Please design the single key for a desk keypad: the piece the finger hits, which slides down onto a rubber dome. There are 18 in each keypad, 3.6 million a year.

Heights are from the desk, the rest from the key's axis.

- Panel opening: 16.6 mm square, face at 16.5 mm.
- Guide bore: 7.4 (x) by 7.0 mm at its mouths, from 16.3 down to 6.9 mm, narrowing at 0.5 degrees from each mouth to 9.1 mm. The upper mouth's edge has a 0.25 mm chamfer, which clears a root fillet on the key.
- Ledges on both x sides of the bore, 3.6 mm wide, faces 3.0 mm from the axis. Undersides start at 9.1 mm and fall outwards at 30 degrees; tops at 10.1 mm.
- Dome crown: 5.2 mm across, top at 7.65 mm when free; preload it by 0.2 mm.

Key top at 20 mm. Travel 2.5 mm, ending on the bore's upper rim. Hard strokes reach 10 N, often off centre. It must snap in, and come off with a firm pull.

Millions of identical small pieces mean injection moulding: ABS, four cavities at 12 s a shot, or 3,000 press hours a year.

The shell is 16 mm square, 0.3 mm clear of the opening, with a 1.1 mm skirt. The roof's underside is at 18.8 mm, so it lands on the bore's rim after 2.5 mm.

An H-section plunger, 7.2 x 6.8 mm with 1.2 mm walls, guides the cap and stops it turning. Its 0.5 degree draft matches the upper bore, keeping play near 0.1 mm a side. It ends at 7.45 mm, 0.2 mm into the free dome.

Two separate legs carry barbs that catch the ledges by 0.5 mm. The barbs' backs slope at 30 degrees like the ledges, so a firm pull springs them free; ramps below lead them in. The recess above each barb clears the ledge by 0.6 mm at full travel. It lies wholly below the skirt, where the mould's slides can reach it.

CAD program (OpenSCAD, mm):

```openscad
// Square keycap.

$fn = 96;

HEIGHT = 20; // over feet and keys
ROOT_R = 0.3;
DRAFT = 1;
FINE_DRAFT = 0.5;
BASE_Z = 0.8;
FLOOR = 2.2;
FLOOR_Z = BASE_Z + FLOOR;
CAP = 16;
FILM_T = 0.075;
SPACER_T = 0.1;
FILM_TOP = FLOOR_Z + 2 * FILM_T + SPACER_T;
DOME_H = 4.4;
PRELOAD = 0.2;
CAP_R = 1;
CAP_EDGE_R = 0.5;
STROKE = 2.5;
CAP_WALL = 1.1;
SKIRT_Z = 15.8;
ROOF_Z = 18.8;
// H-section
PLUNGER_X = 7.2;
PLUNGER_Y = 6.8;
PLUNGER_WALL = 1.2;
PLUNGER_Z = FILM_TOP + DOME_H - PRELOAD;
// width, faces of the leg, lead-in; it catches by 0.5
HOOK_W = 2.4;
HOOK_IN = 1.7;
HOOK_OUT = 2.9;
HOOK_RAMP = 1.1;
CATCH_SLOPE = tan(30); // of barb and ledge: a pull of 10 to 20 N takes a cap off for cleaning
PLAY = 0.1;
LEDGE_Z = 9.1;
LEDGE_H = 1;

length = CAP;
eps = 0.01;

function arc(centre, r, from, to, steps = $fn / 4) =
    [for (i = [0:steps]) let (a = from + (to - from) * i / steps) centre + r * [cos(a), sin(a)]];

// distance from a drafted wall's edge to the centre of its fillet
function setback(r, draft) = r * tan(45 - draft / 2);

// Drafted block on the cap's outline, with its top edge rounded; below lengthens it downwards.
module cap_block(length, h, edge_r, grow = 0, below = 0) {
    r = max(CAP_R + grow, CAP_EDGE_R);
    top_r = r - h * tan(DRAFT);
    for_x = CAP / 2 + grow - r;
    for_y = length / 2 + grow - r;
    hull()
        for (x = [-for_x, for_x], y = [-for_y, for_y])
            translate([x, y, 0])
                rotate_extrude()
                    polygon(concat(
                        [[0, -below], [r + below * tan(DRAFT), -below]],
                        arc([top_r - setback(edge_r, DRAFT), h - edge_r], edge_r, DRAFT, 90),
                        [[0, h]]
                    ));
}

// Side view of a post that hangs from the roof, with fillets at its root.
module post_profile(width) {
    side = concat(
        [[width / 2 - (ROOF_Z - PLUNGER_Z) * tan(FINE_DRAFT), PLUNGER_Z]],
        arc([width / 2 + setback(ROOT_R, FINE_DRAFT), ROOF_Z - ROOT_R], ROOT_R, 180 - FINE_DRAFT, 90),
        [[width / 2 + setback(ROOT_R, FINE_DRAFT), ROOF_Z + eps]]
    );
    polygon(concat(side, [for (i = [len(side) - 1:-1:0]) [-side[i][0], side[i][1]]]));
}

module post(x, y) {
    intersection() {
        rotate([90, 0, 0])
            linear_extrude(CAP, center = true)
                post_profile(x);
        rotate([90, 0, 90])
            linear_extrude(CAP, center = true)
                post_profile(y);
    }
}

// the H slides in the well and, with the legs of the hooks, stands on the dome's crown
module plunger() {
    post(PLUNGER_WALL, PLUNGER_Y - PLUNGER_WALL);
    for (side = [-1, 1]) {
        translate([0, side * (PLUNGER_Y - PLUNGER_WALL) / 2, 0])
            post(PLUNGER_X, PLUNGER_WALL);
        translate([side * (PLUNGER_X / 2 + HOOK_IN) / 2, 0, 0])
            post(PLUNGER_X / 2 - HOOK_IN, HOOK_W);
    }
}

// The room for the ledge in a hook's leg, out to reach; its sloping floor is the back of the barb.
module hook_recess(reach) {
    face = HOOK_OUT + PLAY;
    back = PLUNGER_X / 2;
    top = LEDGE_Z + LEDGE_H + STROKE + 2 * ROOT_R;
    low = LEDGE_Z - (back - face) * CATCH_SLOPE;
    rotate([90, 0, 0])
        linear_extrude(HOOK_W, center = true)
            polygon(concat(
                [
                    [HOOK_OUT, LEDGE_Z + PLAY * CATCH_SLOPE],
                    [back, low],
                    [reach, low],
                    [reach, top]
                ],
                arc([HOOK_OUT + ROOT_R, top - ROOT_R], ROOT_R, 90, 180)
            ));
}

module lead_in() {
    run = (PLUNGER_X / 2 - HOOK_OUT) / HOOK_RAMP;
    rotate([90, 0, 0])
        linear_extrude(HOOK_W, center = true)
            polygon([
                [HOOK_OUT - eps * run, PLUNGER_Z - eps],
                [PLUNGER_X / 2, PLUNGER_Z - eps],
                [PLUNGER_X / 2, PLUNGER_Z + HOOK_RAMP]
            ]);
}

difference() {
    union() {
        difference() {
            translate([0, 0, SKIRT_Z])
                cap_block(length, HEIGHT - SKIRT_Z, CAP_EDGE_R);
            translate([0, 0, SKIRT_Z])
                cap_block(length, ROOF_Z - SKIRT_Z, ROOT_R, grow = -CAP_WALL, below = eps);
        }
        plunger();
    }
    // a recess for the ledge leaves the barb, with its lead-in below
    for (angle = [0, 180])
        rotate(angle) {
            hook_recess(PLUNGER_X);
            lead_in();
        }
}
```
